- Side plate of a robot arm's shoulder; it holds the shoulder's reducer and motor.
- Datum: shoulder axis at the plate's inner face; x back, y up.
- Reducer: 90 mm body passes through; its 115 mm flange seats on the inner face with twelve M4 × 16 on a 102 circle, flange 9 thick. Peak 157 N m.
- Motor: 60 mm square body passes through at 26.2/−123.2, turned 12°. It slides ±1.25 mm along the line to the shoulder. Its carrier plate lies on the outer face, held by four M4 at 20 × 77 centres, the 77 across that line.
- Saddle behind the inner face, y −190 to −78: M5 × 16 at −36/−90, −20/−163, 79/−100, 86/−168; 6 mm dowels at −28/−112, 84/−135.
- A cover on the outer face: M3 at −43/44, 43/44, −30/−140, 88/−118.
- The fixed base ends at y −191. Build rate 60 a year.

The reducer's seat and the dowel holes decide whether the shoulder runs true, so both are cut in one set-up from the inner face. The plate is then turned over for the counterbores. The material is 6061-T6, 14 mm thick: enough for 10 mm of M4 thread, or for M5 heads sunk 6 mm with 8 mm of metal under them.

At peak each reducer screw carries 157 N m / 0.051 m / 12 = 257 N by friction.

The outline is a 67.5 mm radius about the axis, which leaves 22.5 mm of metal round the bore. It runs down to a base with 30 mm corners that ends 1 mm above the fixed base.

The motor's window is 64 mm square: 2 mm of room on each side, and still 0.75 at the end of the slide. The heads of the saddle's screws end 1 mm below the face, so the cover can sit flat.

The model, in OpenSCAD:

```openscad
// Drive ear. x and y are the brief's, but z = 0 is the middle of the arm: the inner face lies at z = -38, the outer at z = -52.

$fn = 96;
FINE = 240; // facets of the large arcs
eps = 0.01;

CLEAR_5 = 5.5;
COUNTERBORE_5 = 9.2;
LEAD_IN = 0.4; // chamfer at seats, spigots and journals
SHOULDER_Z = 1046;

// reducer, size 25
UNIT_PCD = 102;
UNIT_SCREWS = 12;
UNIT_M = 4;
UNIT_BODY = 90;

// second belt; its two pulleys are equal
BELT_TEETH = 144;
PULLEY_TEETH = 60;
BELT_PITCH = 3;
BELT_2_LEAN = 12;

RUN_GAP = 1;
DOWEL = 6;
BASE_TOP = 855;
TURRET_W = 76;
CHEEK_T = 14;
SHOULDER_R = 67.5;
TURRET_BOTTOM = BASE_TOP + RUN_GAP - SHOULDER_Z;
TURRET_CORNERS = [-2, 72];
TURRET_CORNER_R = 30;
EAR_SCREWS = [[-36, -90], [-20, -163], [79, -100], [86, -168]];
EAR_DOWELS = [[-28, -112], [84, -135]];
MOTOR_WINDOW = 64;
MOTOR_WINDOW_R = 10;
MOTOR_PLATE_SCREWS = [20, 77];
EAR_COVER_SCREWS = [[-43, 44], [43, 44], [-30, -140], [88, -118]];

// The distance between the pulleys at which the belt is taut.
CENTRES = (BELT_TEETH - PULLEY_TEETH) * BELT_PITCH / 2;
MOTOR_2 = CENTRES * [cos(BELT_2_LEAN - 90), sin(BELT_2_LEAN - 90)];

INNER = -TURRET_W / 2;
OUTER = INNER - CHEEK_T;

function bolt_circle(d, n) =
    [for (k = [0 : n - 1]) d / 2 * [cos((k + 0.5) * 360 / n), sin((k + 0.5) * 360 / n)]];

function grid(size) =
    [for (a = [-1, 1], b = [-1, 1]) [a * size[0] / 2, b * size[1] / 2]];

// Holes between two levels.
module rounds(points, d, z0, z1) {
    for (p = points)
        translate([p[0], p[1], z0])
            cylinder(d = d, h = z1 - z0);
}

module counterbores(points) {
    rounds(points, COUNTERBORE_5, OUTER - eps, OUTER + 6);
    rounds(points, CLEAR_5, OUTER - eps, INNER + eps);
}

// A fitted bore with a lead-in at its mouth.
module seat(d) {
    r = d / 2;
    rotate_extrude($fn = FINE)
        polygon([
            [0, OUTER - eps],
            [r, OUTER - eps],
            [r, INNER - LEAD_IN],
            [r + LEAD_IN + eps, INNER + eps],
            [0, INNER + eps]
        ]);
}

module reducer_seat() {
    seat(UNIT_BODY);
    rounds(bolt_circle(UNIT_PCD, UNIT_SCREWS), UNIT_M, INNER - 10, INNER + eps);
}

module cheek_holes() {
    counterbores(EAR_SCREWS);
    rounds(EAR_DOWELS, DOWEL + 0.02, OUTER - eps, INNER + eps);
    rounds(EAR_COVER_SCREWS, 3, OUTER - eps, OUTER + 7);
}

module turret() {
    hull() {
        circle(SHOULDER_R, $fn = FINE);
        for (x = TURRET_CORNERS)
            translate([x, TURRET_BOTTOM + TURRET_CORNER_R])
                circle(TURRET_CORNER_R, $fn = FINE);
    }
}

module motor_window() {
    translate(MOTOR_2)
        rotate(BELT_2_LEAN)
            offset(r = MOTOR_WINDOW_R)
                square(MOTOR_WINDOW - 2 * MOTOR_WINDOW_R, center = true);
}

difference() {
    translate([0, 0, OUTER])
        linear_extrude(CHEEK_T)
            difference() {
                turret();
                motor_window();
            }
    reducer_seat();
    translate([MOTOR_2[0], MOTOR_2[1], 0])
        rotate(BELT_2_LEAN - 90)
            rounds(grid(MOTOR_PLATE_SCREWS), 4, OUTER - eps, OUTER + 10);
    cheek_holes();
}
```
